Two of these stand on the steel floor of a scrubbing deck and link it to the actuator that lifts it. The actuator's rod eye is 43.4 mm wide, with a 10 mm cross pin that runs through both. While the deck hangs, the pin is 79 mm above the deck's floor. After the brushes touch down the actuator runs on by 15 mm, and from then on the deck must be free to sink those 15 mm and to rise at least 10, so that only its own weight presses on the brushes. The deck weighs about 210 N, but if it jams the actuator can pull 1,000 N across the pair. Dirty water splashes here. The yearly need is 400.

Free travel in one direction and a firm pull in the other call for an upright slot. The pin lifts at its upper end, 79 mm up, and stands clear of both ends at work. The slot is 10.2 mm wide and 27 mm between end centres: 15 mm for the deck to sink and 12 mm for it to rise.

A flat plate is enough, so it is laser-cut from 3 mm S235, with no fold, and welded on by its square foot. At 32 mm wide it keeps 10.9 mm of steel on each side of the slot. In a jam each lug takes 500 N: 500/(2 × 10.9 × 3) = 7.6 MPa there, and 17 MPa under the pin. Above the slot 7.9 mm remain. The top corners are rounded to 10 mm, and powder coat protects it from the splash.

The model, in FreeCAD:

```python
"""Deck lug, drawn lying flat: y = 0 is the deck's floor, and y runs upward. At work the pin stands free in the slot, so the deck's whole weight is on the brushes, and it follows the floor."""

import FreeCAD as App
import Part
from FreeCAD import Vector

CHEEK = 4
CLEVIS = 3
PIN_HOLE = 10.2
DECK_Z = 74
DECK_PLATE = 6
DECK_TOP = DECK_Z + DECK_PLATE
DECK_EYE_Z = 163
FLOAT_SLOT = 12
DECK_SINK = 15  # the actuator runs on this far after touching down, for worn bristles and dips in the floor

eye, slot = DECK_EYE_Z - DECK_TOP - CHEEK, DECK_SINK + FLOAT_SLOT
lug = Part.makeBox(32, eye + 13, CLEVIS, Vector(-16, 0, 0))
corners = [e for e in lug.Edges if e.CenterOfMass.y > eye and abs(e.CenterOfMass.z - CLEVIS / 2) < 0.01]
lug = lug.makeFillet(10, corners)

r = PIN_HOLE / 2
outline = Part.Wire([
    Part.LineSegment(Vector(r, eye - slot, 0), Vector(r, eye, 0)).toShape(),
    Part.Arc(Vector(r, eye, 0), Vector(0, eye + r, 0), Vector(-r, eye, 0)).toShape(),
    Part.LineSegment(Vector(-r, eye, 0), Vector(-r, eye - slot, 0)).toShape(),
    Part.Arc(Vector(-r, eye - slot, 0), Vector(0, eye - slot - r, 0), Vector(r, eye - slot, 0)).toShape(),
])
lug = lug.cut(Part.Face(outline).extrude(Vector(0, 0, CLEVIS)))

result = lug
Part.show(result)
```
